Background: the second reduction in a small servo, turning on a fixed pin that stands on a fixed hood.

Heights from the underside of its larger toothing; mm.

- Pin: 1.5 diameter. Its boss, 3.6 across, ends at 4.8; the hood round the boss's foot is 6.2 across and ends at 1.05. A fixed boss above begins at 11.1.
- Driven by an 11-tooth pinion, module 0.3, shift +0.4, tips 4.07, from -0.5 to 2.15. Reduction 4.45:1.
- Drives a 35-tooth wheel, module 0.4, shift -0.06, tips 14.8, from 6.8 to 11. Reduction 3.89:1.
- Both mates turn on one axis 9 mm away; 20 degree teeth. An 8.2 pinion on that axis, from 2.2 to 6.8, must be cleared.
- 70 mN m at stall, 368 rpm, greased, up to 60 °C.
- 100,000 a year.

The hood stands where a plain gear would have its hub, so this gear is a bell. Its hollow is 6.8 mm wide and 4.9 mm deep, clears the hood by about 0.3 mm all round and rides on the pin's boss. Outside it is 8.8 mm, which leaves 0.5 mm to the neighbouring 8.2 mm pinion.

The 49-tooth wheel is at the bell's mouth, 1.7 mm thick. The nine-tooth pinion is at the top, 4.7 mm long, with a +0.6 shift against undercut. The bore runs through the solid upper part only, 6.1 mm long, which keeps the gear upright on its pin.

It is PBT with 30% glass fibre for strength and PTFE for low friction, moulded with both toothings in one mould half, and reamed to 1.53 mm with a carbide reamer, since glass blunts steel. Roots at stall are estimated at 66 MPa, against a strength of about 80 at 60 °C: enough on paper, with a fifth to spare, and to be proved by test, at room temperature and hot. Acetal has a yield of 68 at room temperature, but at 60 °C only about 50, too little for a full stall: the roots would be a third over yield, and the gear would bear only 53 of the 70 mN m. The price is wear: glass can scour the driving pinion if that is unfilled acetal, even in grease, so the pair needs a life test too.

The model, in build123d:

```python
"""Second gear, of PBT with 30% glass fibre and PTFE: acetal is too weak for a stall at 60 °C."""

from collections import namedtuple
from math import acos, atan2, cos, degrees, hypot, pi, radians, sin, tan
from build123d import *

DRAFT = 0.5
BLEND = 0.3  # inside corners
LEAD_IN = 0.3
STACK_GAP = 0.5  # between faces of gears on different axes; half of it is left when they float toward each other
Stage = namedtuple("Stage", "module centres teeth shifts tips thinning root_room")
FIRST_MESH = Stage(0.3, 9, (11, 49), (0.4, -0.4), (4.07, 15.05), (0.15, 0.05), (0.4, 0.25))
SECOND_MESH = Stage(0.4, 9, (9, 35), (0.6, -0.06), (4.77, 14.8), (0.03, 0.07), (0.25, 0.2))
PINION, WHEEL = 0, 1
PRESSURE_ANGLE = 20
BOARD_T = 0.8
Z_BOARD = 2.3
MOTOR_L = 16
MOTOR_GAP = 0.1  # between the circuit board and the motor above it
Z_BOARD_TOP = Z_BOARD + BOARD_T
Z_MOTOR = Z_BOARD_TOP + MOTOR_GAP + MOTOR_L  # the motor's face, and the underside of the deck that carries the fixed hood
DECK_T = 1.0
Z_DECK = Z_MOTOR + DECK_T
PIN_D = 1.5
GEAR_BORE = PIN_D + 0.03  # reamed, since the pins are bought ground
FIRST_FACE, SECOND_FACE, THIRD_FACE, OUTPUT_FACE = 1.0, 1.7, 4.2, 4.1
Z_FIRST = Z_DECK + 0.3
Z_SECOND = Z_FIRST + FIRST_FACE + STACK_GAP
Z_THIRD = Z_SECOND + SECOND_FACE + STACK_GAP
THIRD_PINION_H = OUTPUT_FACE + STACK_GAP
Z_TRAIN_TOP = Z_THIRD + THIRD_PINION_H + THIRD_FACE
SECOND_H = Z_TRAIN_TOP - Z_SECOND
BELL_BORE, BELL_D, BELL_DEPTH, BELL_H = 6.8, 8.8, 4.9, 6.1
NECK_D, SECOND_PINION_H = 5.4, THIRD_FACE + STACK_GAP  # a plain neck on the bell keeps the pinion's teeth short
UP = (Align.CENTER, Align.CENTER, Align.MIN)


def level(z):
    return Plane.XY.offset(z)


def polar(radius, angle):
    return radius * cos(angle), radius * sin(angle)


def rim(shape, z):
    """The edges of a shape that lie flat at height z."""
    return shape.edges().filter_by(Plane.XY).filter_by_position(Axis.Z, z - 0.001, z + 0.001)


def teeth(z, mesh, gear):
    """The outline of a stage's pinion or wheel at height z: involute flanks, fully round roots, and a tooth on +X."""
    module, count, alpha = mesh.module, mesh.teeth[gear], radians(PRESSURE_ANGLE)
    pitch, step = module * count / 2, 2 * pi / count
    base, tip, root = pitch * cos(alpha), mesh.tips[gear] / 2, mesh.centres - mesh.tips[1 - gear] / 2 - mesh.root_room[gear] * module
    thickness = module * (pi / 2 + 2 * mesh.shifts[gear] * tan(alpha) - mesh.thinning[gear])

    def roll(radius):
        return tan(acos(min(base / radius, 1)))

    def half_tooth(radius):
        return thickness / (2 * pitch) + tan(alpha) - alpha - roll(radius) + atan2(roll(radius), 1)

    round_r = 0
    for _ in range(10):  # the round grows until it touches both flanks
        round_r = base * (step / 2 - half_tooth(root + round_r))
    start = max(roll(root + round_r) - round_r / base, 0)
    radii = [base * hypot(1, start + (roll(tip) - start) * k / 6) for k in range(7)]
    rising = [polar(r, -half_tooth(r)) for r in radii]
    falling = [polar(r, half_tooth(r)) for r in reversed(radii)]
    with BuildLine() as tooth:
        Spline(*rising)
        ThreePointArc(rising[-1], (tip, 0), falling[0])
        Spline(*falling)
        ThreePointArc(falling[-1], polar(root, step / 2), polar(radii[0], step - half_tooth(radii[0])))
    with BuildSketch(level(z)) as sketch:
        add(Face(Wire([edge.rotate(Axis.Z, degrees(k * step)) for k in range(count) for edge in tooth.edges()])))
    return sketch.sketch


def pinion(z, mesh):
    return teeth(z, mesh, PINION)


def wheel(z, mesh):
    return teeth(z, mesh, WHEEL)


with BuildPart() as part:
    extrude(wheel(0, FIRST_MESH), SECOND_FACE)

    # The bell that covers the fixed hood
    with BuildSketch(level(SECOND_FACE)):
        Circle(BELL_D / 2)
    extrude(amount=BELL_H - SECOND_FACE, taper=2 * DRAFT)
    fillet(rim(part, BELL_H), 2 * BLEND)
    fillet(rim(part, SECOND_FACE).sort_by(SortBy.LENGTH)[-1], BLEND)
    with BuildSketch():
        Circle(BELL_BORE / 2)
    extrude(amount=BELL_DEPTH, taper=2 * DRAFT, mode=Mode.SUBTRACT)
    fillet(rim(part, BELL_DEPTH), BLEND)

    with BuildSketch(level(BELL_H)):
        Circle(NECK_D / 2)
    extrude(amount=SECOND_H - SECOND_PINION_H - BELL_H, taper=2 * DRAFT)
    extrude(pinion(SECOND_H, SECOND_MESH), -SECOND_PINION_H)
    Hole(GEAR_BORE / 2)
    with Locations((0, 0, BELL_DEPTH)):
        Cone(GEAR_BORE / 2 + LEAD_IN, GEAR_BORE / 2, LEAD_IN, align=UP, mode=Mode.SUBTRACT)

result = part.part
```
